Three deck plates lie end to end on the open top of a robot's hull. Where two of them meet, water would run through the joint. A rail under each of the two seams has to carry the sealing gasket across the opening.

What it meets:
- the hull's two rims, 4 mm thick, of 5052 aluminium, with inner edges 188 mm apart; the rail's top must be level with theirs;
- a foam gasket strip, which needs at least 7 mm of seat on either side of the seam;
- a battery that is slid in beneath the rear seam, its top 29 mm below the rims' top.

The hull is welded and then powder coated. Folded rims vary a little in spacing. Yearly need: 120.

A plain bar does this: 188 mm long, 16 mm wide and 10 mm thick. The width gives the gasket 8 mm on each side of the seam.

It is cut by laser from 5052 plate, the rims' own alloy, so that it can be welded between them and coated with the hull. The blank is cut 192 mm long, 4 mm over the model, and its ends are trimmed to the actual gap, since folded rims are never exactly 188 mm apart. A bar cut at 188 mm would be too short wherever they stand wider.

At 10 mm the bar reaches 6 mm below the 4 mm rims. That step leaves room for a fillet weld from beneath, which keeps the top flat for the gasket. The battery still passes with 19 mm to spare. There are no holes: the deck screws go into the rims.

The model, in FreeCAD:

```python
"""Seam rail. z is the height above the ground; the rims' top is at 148."""

import FreeCAD as App
import Part
from FreeCAD import Vector

HULL_TOP = 148
RIM_X = 94
RAIL_W, RAIL_T = 16, 10  # under the decks' seams

# Trimmed to fit between the rims, it carries the gasket across under a seam
rail = Part.makeBox(2 * RIM_X, RAIL_W, RAIL_T, Vector(-RIM_X, -RAIL_W / 2, HULL_TOP - RAIL_T))

result = rail
Part.show(result)
```
